- Rear half of the connector housing on a slide loader's base. It closes the front half, covers the traverse drive and carries a circuit board and the harness socket.
- Datum: right end x 0, joint plane y 0 (rear positive), base z 0.
- Front half: x -108 to 0, 160 high; M3 threads at (x, z) -5, 155; -103, 155; -5, 5; -103, 83.
- To clear: bearing block x -117 to -70, y to 18, z 0 to 72; motor x -70 to -29, y to 16.5, z 13.5 to 70.5; its encoder x -29 to -18, y to 3, z 27 to 57.
- Board 62 x 40: M2.5 at x -87.5 and -32.5, z 99.5 and 132.5.
- D-sub 9 socket, upright, at x -16, z 46; M3 posts 25 apart.
- Base screws M4 from below at x -56 and -22, y 10.
- Room: y to 40. An arm's shaft passes at x -128.
- Load: 50 N at the plug, by hand. Indoors. 25 a year.

The part needs a thick foot, threads in its wall and an irregular cavity. Folded sheet would need inserts and a separate foot, and 25 a year do not pay for a casting. I mill it from 6061.

It is 23 mm deep with a 4 mm rear wall. The 19 mm cavity passes 1 mm behind the bearing block. Below z 76.5 the cavity is open to the left and, over the block, at the bottom, so the housing goes on from the rear with the drive in place. A solid foot 10 mm high takes the M4 screws and ends 6 mm short of the block.

The 4 mm wall gives the socket's M3 posts eight turns of thread, so no nuts are needed inside. The cavity's upper right corner has a 15 mm radius, which leaves 3.1 mm of metal round the joint screw there. The joint screws' heads are sunk 4 mm from the rear.

The part in build123d (millimetres):

```python
"""Housing back."""

from build123d import *

RIGHT, REAR, UP = Vector(1, 0, 0), Vector(0, 1, 0), Vector(0, 0, 1)
LEFT, FRONT, DOWN = -RIGHT, -REAR, -UP
CUT = Mode.SUBTRACT


def mid(width, centre=0):
    return centre - width / 2, centre + width / 2


def grid(xs, ys, zs):
    """Every point with one of these x, y and z."""
    xs, ys, zs = (v if isinstance(v, (tuple, list)) else [v] for v in (xs, ys, zs))
    return [Vector(x, y, z) for x in xs for y in ys for z in zs]


def shifted(points, by):
    return [p + by for p in points]


def toward(point, way, x_way=None):
    """A place whose z points this way."""
    return Plane(point, x_dir=x_way or (REAR if abs(way.X) > 0.5 else RIGHT), z_dir=way).location


PITCH = {2: 0.4, 2.5: 0.45, 3: 0.5, 4: 0.7, 5: 0.8, 6: 1, 8: 1.25}
CORE = {2: 1.6, 2.5: 2.05, 3: 2.5, 4: 3.3, 5: 4.2, 6: 5, 8: 6.8}
CLEAR = {2: 2.4, 2.5: 2.9, 3: 3.4, 4: 4.5, 5: 5.5, 6: 6.6, 8: 9}
COUNTERBORE = {2: 4.3, 2.5: 5, 3: 6, 4: 7.5, 5: 9.2, 8: 14}
MGN12H = dict(w=12, h=8, sunk=4.5, block=(27, 45.4, 13), holes=(20, 20, 3.5), pitch=25)
BASE_L = 546
BASE_T = 16
RAIL_Z = 7
RAILS = [Vector(227.5, 40, RAIL_Z), Vector(222, 164, RAIL_Z)]
SCREW_Y = RAILS[1].Y
DRIVE_AT = Vector(429, SCREW_Y, BASE_T)
DRIVE_L = 47
HOUSING_AT = Vector(BASE_L, 176, BASE_T)
HOUSING_L = 108
HOUSING_H = 160
BACK_L, BACK_D, BACK_WALL, DRIVE_NOTCH = 124, 23, 4, (-25.5, 76.5)
HOUSING_SCREWS = grid((-5, 5 - HOUSING_L), 0, HOUSING_H - 5) + [Vector(-5, 0, 5), Vector(5 - HOUSING_L, 0, 83)]
BACK_FIX = grid((-56, -22), 10, 0)
DSUB_AT = Vector(-16, BACK_D, 46)
DSUB_PITCH = 25
NODE_GAP = 3
NODE_HOLES = [(x, y) for x in mid(55) for y in mid(33)]
CARRIAGE_AT = Vector(235, 35, RAIL_Z + MGN12H["block"][2])
PLATE_X = (-43, 65)
FOOT_X = (PLATE_X[0], 53)
ARM_AT = Vector(281, CARRIAGE_AT.Y, 390)
BEAM_H = 48
SADDLE_AT = ARM_AT + UP * BEAM_H / 2
SADDLE_T = 9
THETA_AT = Vector(322, 80, 360)
CASE_Y = (-21, 39)
NODES = {
    "traverse": toward(HOUSING_AT + Vector(-60, BACK_D - BACK_WALL - NODE_GAP, 116), FRONT),
    "lift": toward(CARRIAGE_AT + Vector(FOOT_X[1] + NODE_GAP, 10, 44), RIGHT),
    "reach": toward(SADDLE_AT + Vector(-SADDLE_T - NODE_GAP, 72, 46), LEFT),
    "theta": toward(THETA_AT + Vector(0, CASE_Y[0] + NODE_GAP, 77), REAR, DOWN),
}


def on(place, x, y, z=0):
    """Where a point of a placed piece lies."""
    return (place * Pos(x, y, z)).position


def node_holes(axis, origin):
    return [on(NODES[axis], x, y, -NODE_GAP) - origin for x, y in NODE_HOLES]


def across(axis, level):
    """The sketch plane across an axis: its points are (y, z), (x, z) or (x, y)."""
    return {"x": Plane.YZ.offset(level), "y": Plane.XZ.offset(-level), "z": Plane.XY.offset(level)}[axis]


def pull(sketch, axis, span, mode):
    extrude(sketch.sketch, span[1] - span[0], dir={"x": RIGHT, "y": REAR, "z": UP}[axis], mode=mode)


def outline(corners):
    """A face through corners (u, v) or (u, v, radius)."""
    with BuildSketch() as sketch:
        Polygon(*[c[:2] for c in corners], align=None)
        for u, v, *radius in corners:
            if radius and radius[0]:
                fillet(sketch.vertices().sort_by_distance((u, v, 0))[0], radius[0])
    return sketch.sketch


def prism(axis, span, corners, mode=Mode.ADD):
    shape = outline(corners)
    with BuildSketch(across(axis, span[0])) as sketch:
        add(shape)
    pull(sketch, axis, span, mode)


def block(xs, ys, zs, r=0, axis="z", mode=Mode.ADD):
    """A rectangle, its corners rounded by r, extruded along the axis."""
    span, (u0, u1), (v0, v1) = {"x": (xs, ys, zs), "y": (ys, xs, zs), "z": (zs, xs, ys)}[axis]
    prism(axis, span, [(u0, v0, r), (u1, v0, r), (u1, v1, r), (u0, v1, r)], mode)


def drill(points, way, d, depth):
    """Holes into the face that looks this way."""
    with Locations(*[toward(p, way) for p in points]):
        Cylinder(d / 2, depth, align=(Align.CENTER, Align.CENTER, Align.MAX), mode=CUT)


def tap(points, way, size, depth, through=False):
    drill(points, way, size, depth)
    if not through:
        drill(points, way, CORE[size], depth + 2.5 * PITCH[size])


def counterbore(points, way, size, depth, head):
    drill(points, way, CLEAR[size], depth)
    drill(points, way, COUNTERBORE[size], head)


floor, side, notch_z = BACK_D - BACK_WALL, DRIVE_AT.X - HOUSING_AT.X, DRIVE_NOTCH[1]
rail_x = DRIVE_AT.X + DRIVE_L - HOUSING_AT.X + 6
with BuildPart() as part:
    prism("y", (0, BACK_D), [(0, 0), (0, HOUSING_H, 2), (-BACK_L, HOUSING_H, 2), (-BACK_L, notch_z), (side, notch_z, 5.5), (side, 0)])
    prism("y", (0, floor), [(-BACK_WALL, 10, 5.5), (-BACK_WALL, HOUSING_H - BACK_WALL, 15), (10 - HOUSING_L, HOUSING_H - BACK_WALL, 5.5),
                            (10 - HOUSING_L, notch_z), (-BACK_L - 5, notch_z), (-BACK_L - 5, -5), (rail_x, -5), (rail_x, 10)], CUT)
    counterbore(shifted(HOUSING_SCREWS, REAR * BACK_D), REAR, 3, BACK_D, 4)
    tap(BACK_FIX, DOWN, 4, 10, through=True)
    tap(node_holes("traverse", HOUSING_AT), FRONT, 2.5, BACK_WALL, through=True)
    block(mid(11.4, DSUB_AT.X), (floor, BACK_D), mid(19.4, DSUB_AT.Z), 2.2, "y", CUT)  # D-sub 9 cut-out
    tap(shifted(grid(0, 0, mid(DSUB_PITCH)), DSUB_AT), REAR, 3, BACK_WALL, through=True)

result = part.part
```
